Closes the flat tail of a floor-cleaning robot between its side covers. 200 a year; splashes, disinfectant, and 0.13 kg of fittings to carry.

Positions as (y, z): from the centreline, right positive, and from the floor, in mm.
- Side covers end at y ±413; the shell above starts at z 665. Lower edge: about z 170.
- Frame: six M5 threads at y −340, 0, 340 and z 400, 640, all in one plane.
- Suction hose swings and lifts: keep free y ±100 up to z 350.
- Drain hose, 46 across, comes out at (−162, 507), rising at about 40°.
- Vacuum motor blows out at (100, 500) through a 30 mm bore.
- Two twin ultrasonic sensors at (±100, 581): heads 18 across, 26 apart, level.
- Lamp (0, 581) and sounder (0, 470), both for 22.3 mm holes.
- Mechanics take it off for tank and hoses.

All six fixings lie in one plane and the side covers bring the rounded corners, so this cover can stay flat. It is 4 mm ABS sheet, routed and painted, with no forming tool at all. A laser would melt the edges and draw poisonous fumes from ABS.

It measures 822 mm by about 495 mm and leaves 2 mm to each side cover. Six 5.5 mm holes take M5 screws with some play. With these out, the fittings unplugged and the drain hose drawn through its opening, the whole tail is open.

The suction hose gets a notch 260 mm wide, open at the bottom and up to z 360, so the cover lifts away without undoing the hose. The drain hose leaves at a slant, so its opening is higher than wide, 66 × 90 mm.

Exhaust air passes six slots, 6 mm high and 126 mm long, in front of the motor's outlet. Together they have about 4500 mm², six times the outlet's 707 mm², so they hardly throttle it. The sensor heads get 18.5 mm holes.

The model, in build123d:

```python
"""Rear cover."""

from build123d import *

X, Y, Z = Vector(1, 0, 0), Vector(0, 1, 0), Vector(0, 0, 1)
UP = (Align.CENTER, Align.CENTER, Align.MIN)
CUT = Mode.SUBTRACT
WALL = 4
TAIL_X = 1315
TAIL_Y = 452
TAIL_R = 42
BELT_Z = 665
TAIL_LOW = 170
PAINT_GAP = 0.2
SONAR_Z = 531
SONAR_PITCH = 26
REAR_SCREW_Y, REAR_SONAR_Y = (-340, 0, 340), 100
TAIL_LAMP_Z = 581
SOUNDER_Z = 470
PLATE_Z = 360
PLATE_T = 10
FLOOR_Z = PLATE_Z + PLATE_T
REAR_BAR_Z = (400, 640)
VACUUM_Y = 100
BRANCH_Z = 112
HAND_HOSE_Y = -175


def at(point, way=Z, across=None):
    """A place whose z points along way."""
    return Location(Plane(origin=point, z_dir=way, x_dir=across))


def axis_of(place):
    return Plane(place).z_dir


def grid(xs, ys, z=0):
    return [Pos(x, y, z) for y in ys for x in xs]


def within(frames, places):
    return [frame * place for frame in frames for place in places]


def lifted(places, by):
    return [place * Pos(0, 0, by) for place in places]


def both(value):
    return -value, value


def block(x0, x1, y0, y1, z0, z1, mode=Mode.ADD):
    with Locations(((x0 + x1) / 2, (y0 + y1) / 2, (z0 + z1) / 2)):
        Box(abs(x1 - x0), abs(y1 - y0), abs(z1 - z0), mode=mode)


def rod(d, z0, z1, places=(Pos(),), mode=Mode.ADD):
    with Locations(*lifted(places, min(z0, z1))):
        Cylinder(d / 2, abs(z1 - z0), align=UP, mode=mode)


def holes(d, places, depth):
    rod(d, 0, -depth, places, CUT)


def slot(plane, a, b, width, depth, mode=CUT):
    with BuildSketch(plane) as sketch:
        SlotCenterPoint(((a[0] + b[0]) / 2, (a[1] + b[1]) / 2), b, width)
    extrude(sketch.sketch, amount=depth / 2, both=True, mode=mode)


def pad(place, w, h, r, z0, z1, mode=Mode.ADD):
    """A rounded rectangle from z0 to z1 of a place."""
    extrude(patch(place * Pos(0, 0, z0), w, h, r), amount=z1 - z0, dir=axis_of(place), mode=mode)


def patch(place, w, h, r):
    with BuildSketch(Plane(place)) as sketch:
        RectangleRounded(w, h, r)
    return sketch.sketch


REAR_SONARS = [at((TAIL_X, y, SONAR_Z + 50), X, Y) for y in both(REAR_SONAR_Y)]
TAIL_LAMP, SOUNDER = (at((TAIL_X, 0, z), X, Y) for z in (TAIL_LAMP_Z, SOUNDER_Z))
SONAR_HEADS = grid(both(SONAR_PITCH / 2), [0])
REAR_SCREWS = [at((TAIL_X, y, z), X) for z in REAR_BAR_Z for y in REAR_SCREW_Y]

half = TAIL_Y - TAIL_R + 1
with BuildPart() as cover:
    block(TAIL_X - WALL, TAIL_X, -half, half, TAIL_LOW, BELT_Z - PAINT_GAP)
    pad(at((TAIL_X, 0, TAIL_LOW), X, Y), 260, 380, 50, -10, 1, CUT)  # suction hose
    pad(at((TAIL_X, HAND_HOSE_Y + 12, FLOOR_Z + BRANCH_Z + 32), X, Y), 66, 90, 30, -10, 1, CUT)  # drain hose
    for z in range(450, 530, 15):
        slot(Plane.YZ.offset(TAIL_X), (VACUUM_Y - 60, z), (VACUUM_Y + 60, z), 6, 20)  # exhaust
    holes(5.5, REAR_SCREWS, 10)
    holes(18.5, within(REAR_SONARS, SONAR_HEADS), 10)
    holes(22.3, [TAIL_LAMP, SOUNDER], 10)

result = cover.part
```
